This block carries the valve motor and separates supply, return and drive helium, at up to 28 bar. Heights start at its underside, on a 114.3 mm flange with an 85 x 2.5 O-ring.

- Valve stem, from below: 29.9 mm, top at 31 mm, 27 x 2 O-rings at 11.5 and 26.5. Four M4 screws on 42 mm at 45°; 3 mm dowel and 5.6 mm orifice head 23 mm out, at 0° and 180°.
- Housing: 88 mm bore, seated at 45 mm. Eight M6 bolts on 101.6 mm, 15° either side of the diagonals.
- NEMA 23 motor at 66 mm: pilot 38.1, M4 on a 47.14 square. M4 earth screw at (−35, 14), cable clip at (0, −33).
- Return coupling: 3/4-16 O-ring port at 0°, height 19, seat 55.5 mm out.

Supply gas must reach the stem's top. Drive gas, displaced by 35 cm³, needs about three times that as buffer. 400 yearly.

The buffer volume is the largest demand, and it fits in the 66 mm below the motor. An arc 15 mm wide and 42 mm deep is milled round the stem's hub: 2,632 mm² x 42 mm = 111 cm³, about three times 35. It stops short of 0°, where solid metal takes the return port. Its outer edge, at 82 mm, stays inside the 85 mm O-ring.

The body is turned from 6061-T6, which lets the deep pocket be milled quickly.

The hub keeps 11 mm of wall for the stem's screws. In its bore, a shallow groove of 31.5 mm with sloping sides surrounds the return hole. The stem's O-ring, 31 mm across when free, passes without touching the hole's edge.

A spigot of 87.9 mm centres the housing and carries an O-ring squeezed 20% (2.5 mm cord in 2 mm). Across its top, a channel 16 mm wide and 4 mm deep leads supply gas under the motor to the valve.

The model, in CadQuery:

```python
"""Motor base."""

from math import cos, radians, sin, tan
import cadquery as cq

BASE_Z = 366
HOUSING_Z = 411
RETURN_Z = 385
SLIP = 0.1
RUN = 0.2
EDGE = 0.5
LEAD_IN = 1
M4 = (4, 0.7)
PORT_THREAD = (19.05, 1.588)
CLEAR = {3: 3.4, 4: 4.5, 6: 6.6}
PORT_SEAT = (20.6, 2.5, 15)
HOUSING_RING = (84, 2.5)
GROOVE_W = {2: 2.65, 2.5: 3.3}  # by cord
HEAD_D = 114.3
BOLT_PCD = 101.6
BOLT_PAIR = 30
FLAT_X = 55.5
SPOT_D = 25
BASE_H = HOUSING_Z - BASE_Z
ROOM_D = 88
SPIGOT_H = 21
SPIGOT_RING_Z = 6
GAS_HOLE = 8
PORT_DEPTH = 14
CHANNEL_W = 16
CHANNEL_DEPTH = 4
SURGE_R, SURGE_W, SURGE_DEPTH, SURGE_START, ORIFICE_BAY = 33.5, 15, 42, 40, (10, 6)
RETURN_GROOVE = (31.5, 8.4, 11)  # diameter, width at root and mouth
MOTOR_SCREW_DEPTH = 9
EARTH_XY = (-35, 14)
CLAMP_XY = (0, -33)
MOTOR_HOLES = 47.14
MOTOR_PILOT = 38.1
STEM_D = 30
ORIFICE_R = 23
DOWEL = (3, 8)
STEM_PCD = 42


def polar(r, angle):
    return r * cos(radians(angle)), r * sin(radians(angle))


def circle_of(pcd, count, start=0):
    return [polar(pcd / 2, start + 360 * k / count) for k in range(count)]


def square_of(side):
    return [(x * side / 2, y * side / 2) for x, y in ((1, 1), (-1, 1), (-1, -1), (1, -1))]


BOLT_XY = [polar(BOLT_PCD / 2, 45 + 90 * k + side * BOLT_PAIR / 2) for k in range(4) for side in (-1, 1)]
MOTOR_XY = square_of(MOTOR_HOLES)
STEM_XY = circle_of(STEM_PCD, 4, 45)


def holes(places, d, depth):
    """Holes up from the underside."""
    return cq.Workplane("XY").pushPoints(places).circle(d / 2).extrude(depth)


def core(thread):
    """The tap drill."""
    return round(thread[0] - thread[1], 1)


def blind_thread(start, thread, depth):
    drilled = start.circle(core(thread) / 2).extrude(-depth - 2 * thread[1])
    return start.circle(thread[0] / 2).extrude(-depth).union(drilled)


def turned(points):
    """Revolves an outline of (diameter, z)."""
    outline = [(d / 2, z) for d, z in points]
    return cq.Workplane("XZ").polyline(outline).close().revolve(360, (0, 0), (0, 1))


def groove(d0, d1, middle, width):
    z0, z1 = middle - width / 2, middle + width / 2
    return turned([(d0, z0), (d1, z0), (d1, z1), (d0, z1)])


def port_seat(origin, mouth, depth, angle):
    """The cone that wedges the O-ring in, and its 45 degree run into the thread."""
    foot = mouth / 2 - depth * tan(radians(angle))
    end = -depth - LEAD_IN
    return (
        cq.Workplane("XZ", origin=origin)
        .polyline([(0, 0), (0, mouth / 2), (-depth, foot), (end, foot - LEAD_IN), (end, 0)])
        .close()
        .revolve(360, (0, 0), (1, 0))
    )


def surge_volume():
    inner, outer = SURGE_R - SURGE_W / 2, SURGE_R + SURGE_W / 2
    x, y = polar(SURGE_R, SURGE_START)
    dy, dx = polar(SURGE_W / 2, SURGE_START)
    return (
        cq.Workplane("XY")
        .moveTo(*polar(outer, SURGE_START))
        .threePointArc((-outer, 0), polar(outer, -SURGE_START))
        .threePointArc((x + dx, dy - y), polar(inner, -SURGE_START))
        .threePointArc((-inner, 0), polar(inner, SURGE_START))
        .threePointArc((x + dx, y - dy), polar(outer, SURGE_START))
        .close()
        .extrude(SURGE_DEPTH)
    )


top, port = BASE_H + SPIGOT_H, RETURN_Z - BASE_Z
d, root, mouth = RETURN_GROOVE

body = (
    cq.Workplane("XY")
    .circle(HEAD_D / 2)
    .extrude(BASE_H)
    .edges("%CIRCLE")
    .chamfer(EDGE)
    .faces(">Z")
    .workplane()
    .circle((ROOM_D - SLIP) / 2)
    .extrude(SPIGOT_H)
    .faces(">Z")
    .edges()
    .chamfer(LEAD_IN)
    .faces(">Z")
    .workplane()
    .cboreHole(STEM_D, MOTOR_PILOT + SLIP, CHANNEL_DEPTH)
    .faces("<Z")
    .edges(cq.selectors.RadiusNthSelector(0))
    .chamfer(LEAD_IN)
)
body = body.cut(groove(HOUSING_RING[0], ROOM_D, BASE_H + SPIGOT_RING_Z, GROOVE_W[HOUSING_RING[1]]))
# A groove with sloping flanks lets the stem's O-ring pass the cross hole uncut.
body = body.cut(
    turned([(STEM_D, port - mouth / 2), (d, port - root / 2), (d, port + root / 2), (STEM_D, port + mouth / 2)])
)
body = body.cut(surge_volume())
body = body.cut(holes([(-ORIFICE_R, 0)], *ORIFICE_BAY))
# supply gas passes under the motor
body = body.cut(cq.Workplane("XY", origin=(0, 0, top)).box(HEAD_D, CHANNEL_W, 2 * CHANNEL_DEPTH))
body = body.cut(holes(BOLT_XY, CLEAR[6], BASE_H))
body = body.cut(holes([(ORIFICE_R, 0)], DOWEL[0] + RUN, DOWEL[1] / 2 + 1))

motor_face = cq.Workplane("XY", origin=(0, 0, top)).pushPoints([*MOTOR_XY, EARTH_XY, CLAMP_XY])
body = body.cut(blind_thread(motor_face, M4, MOTOR_SCREW_DEPTH))
# The stem is screwed to the solid hub inside the surge volume; dowel and orifice let it seat one way only.
stem_face = cq.Workplane("XY").workplane(invert=True).pushPoints(STEM_XY)
body = body.cut(blind_thread(stem_face, M4, MOTOR_SCREW_DEPTH))

flat = cq.Workplane("YZ", origin=(FLAT_X, 0, port))
body = (
    body.cut(flat.circle(SPOT_D / 2).extrude(HEAD_D))
    .cut(blind_thread(flat, PORT_THREAD, PORT_DEPTH))
    .cut(port_seat((FLAT_X, 0, port), *PORT_SEAT))
    .cut(flat.circle(GAS_HOLE / 2).extrude(-FLAT_X))
)

result = body
```
